- Two of these slim uprights support the front corners of a robot cell's top plate, 490 mm above the base. Two stiffer rear posts take the sideways forces and locate the plate.
- Datum: centre of the foot.
- Base and top plate: two M6 screws at each end, 10 mm in front of and behind the centre. They reach 12 mm into the post.
- Load: 75 N down.
- Operators reach in between the front posts, so each should take little width.
- On one post, two cable mounts 13 mm square are glued to the rear face, at 100 and 350 mm high.
- Dry workshop air.
- 240 a year, all the same length as the rear posts.

With only 75 N to carry, the screws set the section. I take 40 x 16 mm flat bar in 6061, so the long faces need no milling. The M6 threads keep 5 mm of metal on either side across the width, and 7 mm to the front and rear faces. The stress is 75 / 640 = 0.12 MPa.

The bar is sawn, then milled to the rear posts' 490 mm; a post of another length would twist the top plate as its screws are tightened. Each end has two threads 15 mm deep, drilled and tapped in a jig. There are no dowels, because the rear posts already locate the plate.

CAD program (build123d, mm):

```python
"""Front post."""

from build123d import *

PITCH = {2: 0.4, 2.5: 0.45, 3: 0.5, 4: 0.7, 5: 0.8, 6: 1, 8: 1.25}  # ISO 261 coarse
TAP_DRILL = {2: 1.6, 2.5: 2.05, 3: 2.5, 4: 3.3, 5: 4.2, 6: 5, 8: 6.8}
THREAD_DEPTH = {3: 10, 4: 11, 5: 12, 6: 15, 8: 18}  # blind threads in aluminium
Z = Vector(0, 0, 1)
SIDES = (-1, 1)
POST_H = 490
FRONT_POST_W = 16
FRONT_POST_D = 40
FRONT_POST_PITCH = 20
UP = (Align.CENTER, Align.CENTER, Align.MIN)


def block(x, y, z, mode=Mode.ADD):
    """A box between two values on each axis; a single number is a width about 0."""
    spans = [sorted(v) if isinstance(v, (tuple, list)) else (-v / 2, v / 2) for v in (x, y, z)]
    with Locations(tuple((a + b) / 2 for a, b in spans)):
        Box(*(b - a for a, b in spans), mode=mode)


def pegs(points, way, d, length, mode=Mode.ADD):
    with Locations(*(Plane(p, z_dir=way) for p in points)):
        Cylinder(d / 2, length, align=UP, mode=mode)


def holes(points, way, d, depth):
    pegs(points, way, d, depth, Mode.SUBTRACT)


def tapped(points, way, m, depth=None):
    """Blind thread; the tap drill goes three pitches further."""
    depth = depth or THREAD_DEPTH[m]
    holes(points, way, m, depth)
    holes(points, way, TAP_DRILL[m], depth + 3 * PITCH[m])


with BuildPart() as post:
    block(FRONT_POST_W, FRONT_POST_D, (0, POST_H))
    for z, way in ((0, Z), (POST_H, -Z)):
        tapped([(0, s * FRONT_POST_PITCH / 2, z) for s in SIDES], way, 6)

result = post.part
```
